This drum turns the sweep of a ball launcher and guides the slide that sets its width. Heights are below the top of the case's roof.

- **Case:** a greased ABS bore, 24.2 mm at the top and 24.45 mm at its lower end, 10.8 mm down. Side walls stand 21.7 mm from the axis.
- **Driving gear:** 34 teeth, module 1, 34 mm away, 11 to 17 mm down. One drum tooth is centred 1.4° anticlockwise of the slide's outward direction, seen from above.
- **Dial on top:** 0.3 mm above the roof, with a 4 mm peg, 3 mm long, 8 mm from the axis, opposite that direction.
- **Spindle:** 6 mm, turning in the drum. Its 17 mm web bears from below, 17 mm down; springs clamp with 126 N.
- **Slide:** 22 mm wide, 2.3 mm thick, its underside 24.5 mm down.

Stall torque is 0.4 N m. At full sweep, with its pin 11 mm off the axis, the link then pulls the slide with 36 N across the rails; the pin can be set inward to the axis, and the pull grows as that distance shrinks. Make 3,000 a year.

Gear, journal and slide guide become one acetal moulding, so their angles cannot slip. Acetal runs well in the greased ABS bore.

The journal is 24.2 mm at the gear and tapers with the bore, keeping 0.25 mm of play. Inside it is hollowed to a 2 mm wall over a 2.5 mm web. A central boss is reamed to 6.03 mm for the spindle, and a thick rib holds the 4.15 mm hole for the dial's peg. The gear is 6 mm wide; at 0.4 N m its teeth carry 0.4 / 0.017 = 24 N.

Two rails, each 14 mm long, hang below the gear. Their inner faces are 18 mm apart, so the 17 mm web turns between them. A side core forms their grooves, which hold the slide with 0.1 mm of play on each face. Even if one rail took twice the link's 36 N, 6.4 mm below its root, which is 4.5 mm thick, it would bend with only about 10 MPa. Half sweep brings that load; a quarter sweep brings 0.4 / 0.00275 = 145 N and 20 MPa. Below 0.9 mm of throw a stall could pass 440 N and acetal's 60 MPa. The play of slide and journal takes up part of so short a stroke; whether the rail bears the rest is still to be tried, with the link's far end held fast.

The model, in FreeCAD:

```python
"""Crank drum. Turns in the case's roof, in silicone PTFE grease. The roof's top lies at z = 886, the drum's axis on x = y = 0, and the slide moves outward along +x."""

import math
import FreeCAD as App
import Part
from FreeCAD import Vector

WALL = 2.5
FINE_DRAFT = 0.6  # bores, bosses and ribs
PAN_SHAFT_Y = 87
CHASSIS_T = 2.28
BACKLASH = 0.25
SHAFT_D = 6
HUB_PLAY = 0.03
CRANK_TEETH, CRANK_GEAR_Z, DRUM_D = 34, (869, 875), 24  # module 1
CRANK_AT, ECCENTRIC = (-CRANK_TEETH, PAN_SHAFT_Y), 5.5  # the throw runs from twice this offset to nothing
SLIDE_SIZE, SLIDE_Z, SLIDE_PLAY = (20, 22), 861.5, 0.1
RAIL_LENGTH, RAIL_Y, RAIL_UNDER, DIAL_PEG_R = 14, (9, 13.5), 859.4, 8
DIAL_Z = (886.3, 891)
LINK_LENGTH = 87
PAN_PIN = (-38, 0)


def polar(r, degrees, centre=(0, 0)):
    return centre[0] + r * math.cos(math.radians(degrees)), centre[1] + r * math.sin(math.radians(degrees))


def oblong(x0, x1, y0, y1, z, r=0):
    if not r:
        return Part.makePolygon([Vector(x0, y0, z), Vector(x1, y0, z), Vector(x1, y1, z), Vector(x0, y1, z), Vector(x0, y0, z)])
    centres = [(x1 - r, y1 - r), (x0 + r, y1 - r), (x0 + r, y0 + r), (x1 - r, y0 + r)]
    bends = [[Vector(*polar(r, 90 * k + a, centre), z) for a in (0, 45, 90)] for k, centre in enumerate(centres)]
    edges = []
    for before, bend in zip([bends[-1], *bends], bends):
        edges += [Part.LineSegment(before[2], bend[0]).toShape(), Part.Arc(*bend).toShape()]
    return Part.Wire(edges)


def prism(x0, x1, y0, y1, z0, z1, r=0, draft=FINE_DRAFT):
    """An oblong extruded from z0 to z1, narrowing by draft."""
    inset = abs(z1 - z0) * math.tan(math.radians(draft))
    start = oblong(x0, x1, y0, y1, z0, r)
    end = oblong(x0 + inset, x1 - inset, y0 + inset, y1 - inset, z1, max(r - inset, 0))
    return Part.makeLoft([start, end], True, True)


def cone(d, z0, z1, at=(0, 0), draft=FINE_DRAFT):
    """A round of diameter d at z0 that narrows by draft toward z1."""
    height = abs(z1 - z0)
    return Part.makeCone(d / 2, d / 2 - height * math.tan(math.radians(draft)), height, Vector(*at, z0), Vector(0, 0, z1 - z0))


def bearing_of(start, end):
    """The angle of the line from start to end."""
    return math.degrees(math.atan2(end[1] - start[1], end[0] - start[0]))


def flank(teeth, module, backlash):
    """Radii along an involute flank, each with half the tooth's angle there."""
    pitch = teeth * module / 2
    base, root, tip = pitch * math.cos(math.radians(20)), pitch - 1.25 * module, pitch + module
    involute = lambda r: math.tan(math.acos(base / r)) - math.acos(base / r)
    half = lambda r: math.degrees((math.pi * module - backlash) / 4 / pitch + involute(pitch) - involute(max(r, base)))
    return [(r, half(r)) for r in (root, pitch, tip)]


def toothed(teeth, side, z):
    """A wheel's face from the three (radius, half angle) points of one flank."""
    edges, step = [], 360 / teeth
    for k in range(teeth):
        up, down = ([Vector(*polar(r, k * step + way * half), z) for r, half in side] for way in (-1, 1))
        following = Vector(*polar(side[0][0], (k + 1) * step - side[0][1]), z)
        edges += [
            Part.Arc(*up).toShape(),
            Part.LineSegment(up[2], down[2]).toShape(),
            Part.Arc(*down[::-1]).toShape(),
            Part.LineSegment(down[0], following).toShape(),
        ]
    return Part.Face(Part.Wire(edges))


def spur(teeth, module, z):
    return toothed(teeth, flank(teeth, module, BACKLASH), z)


LINK_SPAN = math.dist(CRANK_AT, PAN_PIN)
CRANK_PHASE = bearing_of(CRANK_AT, PAN_PIN) + math.degrees(math.acos((LINK_SPAN**2 + (2 * ECCENTRIC) ** 2 - LINK_LENGTH**2) / (4 * ECCENTRIC * LINK_SPAN)))  # the slide's outward direction in the machine when the launcher aims straight ahead


def slide_grooves():
    """What the side core forms in the drum's rails."""
    reach, floor = RAIL_LENGTH / 2 + 0.5, SLIDE_SIZE[1] / 2 + SLIDE_PLAY
    grooves = []
    for side in (-1, 1):
        y0, y1 = sorted((side * (RAIL_Y[0] - 1), side * floor))
        grooves.append(Part.makeBox(2 * reach, y1 - y0, CHASSIS_T + 2 * SLIDE_PLAY, Vector(-reach, y0, SLIDE_Z - SLIDE_PLAY)))
    return grooves


(low, high), web = CRANK_GEAR_Z, CRANK_GEAR_Z[0] + WALL
top = DIAL_Z[0]

drum = spur(CRANK_TEETH, 1, low).extrude(Vector(0, 0, high - low))
drum.rotate(Vector(0, 0, 0), Vector(0, 0, 1), -CRANK_PHASE - 180 / CRANK_TEETH)

barrel = cone(DRUM_D + 0.2, high, top)
barrel = barrel.makeFillet(0.6, [e for e in barrel.Edges if abs(e.CenterOfMass.z - top) < 0.01])
drum = drum.fuse(barrel).removeSplitter()
drum = drum.cut(cone(DRUM_D - 4, top, web))

groove = Part.makeCone(13.9, 14, high - web, Vector(0, 0, web))
groove = groove.cut(Part.makeCone(DRUM_D / 2 + 0.2, DRUM_D / 2 + 0.1, high - web, Vector(0, 0, web)))
drum = drum.cut(groove)

drum = drum.fuse(cone(10.5, web, top)).removeSplitter()
drum = drum.fuse(prism(-(DRUM_D / 2 - 1.5), -3.5, -3.5, 3.5, web, top)).removeSplitter()
drum = drum.cut(cone(4.15, top, web, (-DIAL_PEG_R, 0)))

for side in (-1, 1):
    y0, y1 = sorted((side * RAIL_Y[0], side * RAIL_Y[1]))
    drum = drum.fuse(prism(-RAIL_LENGTH / 2, RAIL_LENGTH / 2, y0, y1, low, RAIL_UNDER, 0.8)).removeSplitter()
for slot in slide_grooves():
    drum = drum.cut(slot)

drum = drum.cut(Part.makeCylinder((SHAFT_D + HUB_PLAY) / 2, 21 + 1, Vector(0, 0, top - 21)))

result = drum.removeSplitter()
Part.show(result)
```
